Each drive wheel of an indoor robot rides on a slide that runs up and down two steel posts between two plates. The slide needs a soft stop at both ends of every post.

- Posts: 12.7 mm diameter, vertical.
- At ride height the slide's faces are 14 mm above the lower plate and 18 mm below the upper one. The wheel must be able to drop 8 mm and rise 12 mm.
- The slide is 31.75 mm wide. Round the post its lower face has a 15 mm hole, and its upper face a 23.3 mm one.
- Worst load: 100 N on each upper stop, when the robot is set down hard.
- The upper stops must stay up against their plate while the slide is away.
- Free space round each post: 40 mm diameter at the upper plate, but only 30 mm at the lower one. There a lug of the slide, which holds the wheel's axle, hangs down through the plate with its side 15 mm from the post's axis.
- Dry rooms, some dust. Eight in each robot, 160 a year.

Both ends ask for the same thickness: 14 - 8 = 6 mm below and 18 - 12 = 6 mm above. So one ring serves all eight places, and it can be cut by laser from 6 mm natural rubber sheet without a mould.

The hole is 11.9 mm, 0.8 mm under the post. The stretched rubber grips the steel, and the upper rings stay where they are pushed, with no screw or glue.

The outside is 28 mm, which keeps the ring inside the slide's 31.75 mm width. Stretched on the post it grows to about 28.4 mm, so the lower rings clear the slide's lug by 15 - 14.2 = 0.8 mm, and the outside can't be made larger. The upper face is the harder case, because its hole takes away most of the contact. What is left is π/4 x (28² - 23.3²) = 189 mm², so 100 N presses with 0.5 MPa, which natural rubber bears.

The model, in CadQuery:

```python
"""Buffer. Its hole is undersize, so that it grips the post."""

import cadquery as cq

RUBBER_T, RUBBER_GRIP = 6, 0.8  # sheet, and how much tighter it is cut than what it grips
GUIDE_D = 12.7
BUFFER_D, BUFFER_H = 28, RUBBER_T

outside = BUFFER_D
inside = GUIDE_D - RUBBER_GRIP
height = BUFFER_H

result = cq.Workplane("XY").circle(outside / 2).circle(inside / 2).extrude(height)
```
